A robot's rubber track is tensioned by moving its front wheel. This part carries that wheel's axle along a flat frame plate. The datum is the axle's centre on the plate, at working tension; sizes in mm.

- Axle: 20.06 diameter, pressed in, with a head 26 × 3 on the plate side.
- Guides: two pins fixed in the plate, 67 and 148 behind the axle and 13 above it. Their shanks are 13.95; their heads, 20 × 5.5, begin 10.1 off the plate.
- Travel: 10 forward, 45 back.
- Push: an M10 screw head, 16 across flats, meets the part 182 behind the axle, on a line 16 below it and 16 off the plate.
- Room: the wheel, of 66.5 radius, begins 19 off the plate.
- Load: the belt pulls 1.4 kN back and 0.7 kN down, 55 off the plate.
- Mud and rain. 50 a year.

The belt pulls 55 mm off the plate and the screw pushes at 16 mm, so 1.4 × 39 = 55 N·m tries to lift the nose off the plate. In a long body, with the tail bearing on the plate 105 mm behind the front pin at full forward travel, that pin's head holds about 0.5 kN. The downward pull adds 0.7 × 50 / 41 = 0.9 kN to the heads.

The body is milled from 6061 and anodised: 215 long, 56 high and 16 mm thick, which leaves 3 mm to the wheel.

Two slots, 14.1 mm wide with 55 mm between end centres, give exactly the travel. Their floors are 9.8 mm thick, so the slide has 0.3 mm of play under the pin heads, which lie sunk in 21 mm wide recesses.

At the tail a heel rises to 25 mm, because the screw head reaches from 8 to 24 mm off the plate. The axle's head sits in a 27 × 3.5 mm recess at the back, clear of the sliding face.

The model, in build123d:

```python
"""Left idler slide."""

from build123d import *

LEFT = 1
BIG_BEARING = (20, 42, 12)  # 6004
SLIDE_NOSE, SLIDE_TAIL, SLIDE_H, SLIDE_T, SLIDE_HEEL = 33, 182, 56, 16, (12, 25)  # the heel's length and height
SLIDE_RANGE = (-10, 45)
SLIDE_PINS, SLIDE_PIN_UP, SLIDE_FLOOR = (67, 148), 13, 9.8  # the pins lie high and the screw low, against the track's pull, which tips the slide
SLOT_TRAVEL, SLOT_W, SLOT_HEAD_W = SLIDE_RANGE[1] - SLIDE_RANGE[0], 14.1, 21
AXLE_HEAD_SEAT = (27, 3.5)
OVER = Rot(180, 0, 0)


def slide_outline():
    with BuildSketch() as outline:
        with Locations(((SLIDE_TAIL - SLIDE_NOSE) / 2, 0)):
            RectangleRounded(SLIDE_NOSE + SLIDE_TAIL, SLIDE_H, 3)
    return outline.sketch


def slot_middles(side):
    return [(along - sum(SLIDE_RANGE) / 2, side * SLIDE_PIN_UP) for along in SLIDE_PINS]


side = LEFT

with BuildPart() as slide:
    extrude(slide_outline(), SLIDE_HEEL[1])
    with Locations((SLIDE_TAIL - SLIDE_HEEL[0], 0, SLIDE_T)):
        Box(SLIDE_NOSE + SLIDE_TAIL, SLIDE_H, SLIDE_HEEL[1], align=(Align.MAX, Align.CENTER, Align.MIN), mode=Mode.SUBTRACT)
    for floor, width in ((0, SLOT_W), (SLIDE_FLOOR, SLOT_HEAD_W)):
        with BuildSketch(Plane.XY.offset(floor)):
            with Locations(*slot_middles(side)):
                SlotCenterToCenter(SLOT_TRAVEL, width)
        extrude(amount=SLIDE_T, mode=Mode.SUBTRACT)
    with Locations(OVER):
        CounterBoreHole(BIG_BEARING[0] / 2, AXLE_HEAD_SEAT[0] / 2, AXLE_HEAD_SEAT[1])

result = slide.part
```
